One belt pulley a year is needed for a cart's steering stem. A gearmotor gives 1.45 Nm on a 16-tooth pulley for an HTD 5M belt 9 mm wide, and the stem needs at least 4 Nm. The pulley sits on the stem's 50 mm flange, round a 25 mm seat; the flange has four 5.5 mm holes on a 40 mm circle, evenly spaced, the first 45° from straight ahead. A fixed bearing housing, 52 mm in diameter, begins 19 mm above the flange. Steering goes 60° each way and must be stopped mechanically at about 65°. For this, two fixed 6 mm pins hang down beside the housing, 30 mm from the axis and 76.5° either side of straight ahead. Their tips are 25 mm above the flange.

Forty teeth would give 1.45 x 40 / 16 = 3.6 Nm, too little. Forty-eight give 4.35, with a tip diameter of 75 mm.

A thickness of 12 mm covers the 9 mm belt and leaves 7 mm under the housing, enough for M5 screw heads. The four 5.5 mm holes repeat the flange's circle, so one set of screws can clamp pulley, flange and fork together.

For the end stop, a 5.98 mm hole straight ahead at 30 mm radius takes a pressed 6 mm pin, which rises beside the housing and meets the fixed pins at 65°. At the steering's peak of 4.8 Nm it gets 160 N. The hole leaves 2.5 mm to the groove bottoms.

I mill it from 6061 plate, since the bore, screw circle and pin hole are all special. The grooves have a round bottom of 1.6 mm radius, flanks flared by 7° and tips rounded to 0.45.

CAD program (build123d, mm):

```python
"""Steering pulley."""

from math import cos, pi, radians, sin
from build123d import *

CLEAR = {2: 2.4, 3: 3.4, 4: 4.5, 5: 5.5, 6: 6.6, 8: 9}
PRESS = 0.02
STEM_SEAT = 25
STEM_CIRCLE = 40
PIN_D = 6
PIN_R = 30
BELT_PITCH = 5
BIG_TEETH = 48
SMALL_TEETH = 16
CORD = 0.57
GROOVE_R, GROOVE_DEEP, GROOVE_FLARE, TOOTH_TIP = 1.6, 2.16, 7, 0.45  # HTD 5M groove: round bottom, flared flanks, rounded tips
BIG_R, SMALL_R = (teeth * BELT_PITCH / 2 / pi - CORD for teeth in (BIG_TEETH, SMALL_TEETH))
PULLEY_T = 12
CUT = Mode.SUBTRACT


def mirrored(half):
    """The corners of one half, followed by their twins across the first axis."""
    return [*half, *[(c[0], -c[1], *c[2:]) for c in reversed(half) if c[1]]]


def circle(d, count, start=0):
    return [(d / 2 * cos(radians(start + 360 * k / count)), d / 2 * sin(radians(start + 360 * k / count))) for k in range(count)]


STEM_HOLES = circle(STEM_CIRCLE, 4, 45)
FORK_PIN = (-PIN_R, 0)


def groove_circle(radius):
    """The circle on which the round bottoms of a pulley's grooves are centred."""
    return radius - GROOVE_DEEP + GROOVE_R


def pulley_teeth(radius, teeth):
    flare, reach = radians(GROOVE_FLARE), 2
    root = (-GROOVE_R * sin(flare), GROOVE_R * cos(flare))
    with BuildSketch(mode=Mode.PRIVATE) as groove:
        Circle(GROOVE_R)
        Polygon(*mirrored([(root[0] + reach * cos(flare), root[1] + reach * sin(flare)), root])[::-1], align=None)
    with BuildSketch() as wheel:
        Circle(radius)
        with PolarLocations(groove_circle(radius), teeth, 180 / teeth):
            add(groove.sketch, mode=CUT)
        fillet([v for v in wheel.vertices() if abs(Vector(v).length - radius) < 1e-4 and abs(v.Y) > 1e-4], TOOTH_TIP)
    return wheel.sketch


with BuildPart() as pulley:
    extrude(pulley_teeth(BIG_R, BIG_TEETH), PULLEY_T)
    Hole(STEM_SEAT / 2)
    with Locations(*STEM_HOLES):
        Hole(CLEAR[5] / 2)
    with Locations(FORK_PIN):
        Hole((PIN_D - PRESS) / 2)

result = pulley.part
```
